Plate on a laser cutter's table rests on thin upright supports that the beam slowly burns away, so a worker must be able to lift them out by hand. This one reaches from the table's centreline outward under a plate 1,250 mm wide on that side, with a wall at 1,478 mm. It stands in three 9.53 mm thick combs, centred 15, 625 and 1,245 mm from the centreline, in slots 7.15 mm wide and 35 mm deep. The plate must lie 20 mm above the combs' tops. With the table full, each support carries about 640 N, evenly spread. New machines take 1,440 a year, and users will cut their own spares.

Since users cut spares themselves, the slat is one flat outline in common 6.35 mm S235, with no second operation. That thickness leaves 0.8 mm of play in the slots. At 1,438 mm long it weighs about 6.4 kg, an easy lift.

Pointed teeth at 40 mm pitch, with tips 4 mm wide, touch little of the plate, so less slag welds to it. They are 10 mm deep.

The slat is 95 mm high. Three notches, 11 mm wide and 40 mm deep, straddle the combs, so it cannot slide along or tip. Above a notch 45 mm of solid metal remain: 0.51 N/mm x 620² / 8 = 24.5 N m, or 11 MPa. The rest is reserve for burning.

The model, in build123d:

```python
"""Slat. Half of a toothed slat, from the table's middle outward; its tips are z = 0. Two halves fit the laser's table."""

from build123d import *

GRID_TOP = 870
COMB_T = 9.53
COMB_XS = (-1245, -625, -15, 15, 625, 1245)
COMB_TOP = 850
SLAT_T = 6.35
SLAT_L = 1440
SLAT_H = 95
SLAT_SEAT = 35
TOOTH = (40, 10)
C = Align.CENTER
HI = Align.MAX
UNDER = (C, C, HI)
CUT = Mode.SUBTRACT


def flat(outline, t, plane=Plane.XY):
    """A plate with straight edges."""
    with BuildSketch(plane) as shape:
        Polygon(*outline, align=None)
    extrude(shape.sketch, t, dir=plane.z_dir)


def across(y):
    """The plane square to y with x and z as its own axes; its normal points to -y."""
    return Plane.XZ.offset(-y)


pitch, depth = TOOTH
teeth = [p for k in range(SLAT_L // pitch) for p in ((k * pitch + 1, -depth), (k * pitch + pitch / 2 - 2, 0), (k * pitch + pitch / 2 + 2, 0), ((k + 1) * pitch - 1, -depth))]
with BuildPart() as slat:
    flat([(1, -SLAT_H), (SLAT_L - 1, -SLAT_H), *teeth[::-1]], SLAT_T, across(SLAT_T / 2))
    with Locations(*[(x, 0, COMB_TOP - SLAT_SEAT - GRID_TOP) for x in COMB_XS if x > 0]):
        Box(COMB_T + 1.5, SLAT_T, SLAT_H, align=UNDER, mode=CUT)

result = slat.part
```
